Behind the front panel of a rack box, something must carry the front edge of a sliding lid when a hand leans on it with 50 N, and guide that edge in if the lid sags. Heights are from the box's underside and depths from the panel's front. The panel is 1.2 mm steel; its top flange has its underside at 42.4 and reaches 8 back. The lid's tongue, 429 wide and 0.9 thick, slides in from the rear with its underside at 40.8 and stops 3 back. Twelve ports at 34.6 pitch, the outer ones 190.5 from the centre, take adapters that are 9.3 wide and reach up to 31; six ports are fitted and six blanked. Tray tabs leave 402 between them. 4,000 are needed a year, and the panel's face must stay free of fastenings.

A folded strip of 1.2 mm DC01 steel, spot welded to the panel, leaves the face clean and stiffens it as well. It is laser cut, bent twice and painted together with the panel.

Its top lies at 40.5, 0.3 under the tongue, which leaves room for paint. Behind the top, a 6 mm lip slopes down at 20°, so a tongue that hangs up to about 2 mm low rides up onto the ledge.

The strip's foot is at 33, above the adapters. Six tabs, 16 wide and 9 long, reach down between pairs of ports, where the welding electrodes have room. If one tab took the whole hand, 50 N x 7.2 mm over 16 x 1.21² / 6 gives about 92 MPa, which mild steel bears. At 396 long, the ledge clears the tray's tabs by 3 at each end.

The part in CadQuery (millimetres):

```python
"""Lid ledge."""

from math import cos, radians, sin, tan
import cadquery as cq

HEIGHT = 43.6
SHEET = 1.21
BEND_R = 0.8
PLAY = 0.5  # between folded pieces: two coats and the brake's scatter
WALL_TOP = HEIGHT - SHEET - PLAY
PORTS = 12
PORT_SPAN = 381
PORT_XS = [PORT_SPAN * (k / (PORTS - 1) - 0.5) for k in range(PORTS)]
STEP = 1.1
LEDGE_W, LEDGE_Y, LEDGE_FOOT, LEDGE_LIP, LEDGE_ANGLE = 396, 9, 33, 6, 20
LEDGE_TOP = WALL_TOP - STEP - 0.3
LEDGE_TAB, LEDGE_TAB_XS = (16, 9), [(a + b) / 2 for a, b in zip(PORT_XS[::2], PORT_XS[1::2])]

top, slope = LEDGE_TOP - SHEET / 2, radians(LEDGE_ANGLE)
lip_y, lip_z = LEDGE_Y + LEDGE_LIP * cos(slope), top - LEDGE_LIP * sin(slope)
dy, dz = SHEET / 2 * sin(slope), SHEET / 2 * cos(slope)
miter = SHEET / 2 * tan(slope / 2)

# Its lip slopes down, to lift the tongue of a sagging lid
ledge = (
    cq.Workplane("YZ")
    .workplane(offset=-LEDGE_W / 2)
    .polyline([
        (SHEET, LEDGE_FOOT),
        (SHEET, LEDGE_TOP),
        (LEDGE_Y + miter, LEDGE_TOP),
        (lip_y + dy, lip_z + dz),
        (lip_y - dy, lip_z - dz),
        (LEDGE_Y - miter, LEDGE_TOP - SHEET),
        (2 * SHEET, LEDGE_TOP - SHEET),
        (2 * SHEET, LEDGE_FOOT),
    ])
    .close()
    .extrude(LEDGE_W)
)
ledge = ledge.faces(">Z").edges("|X").fillet(BEND_R + SHEET)
ledge = ledge.faces("-Z").faces(">Z").edges("|X").fillet(BEND_R)

# Tabs between the ports take the spot welds
tabs = (
    cq.Workplane("XZ", origin=(0, SHEET, LEDGE_FOOT - LEDGE_TAB[1] / 2))
    .pushPoints([(x, 0) for x in LEDGE_TAB_XS])
    .rect(*LEDGE_TAB)
    .extrude(-SHEET)
)

result = ledge.union(tabs)
```
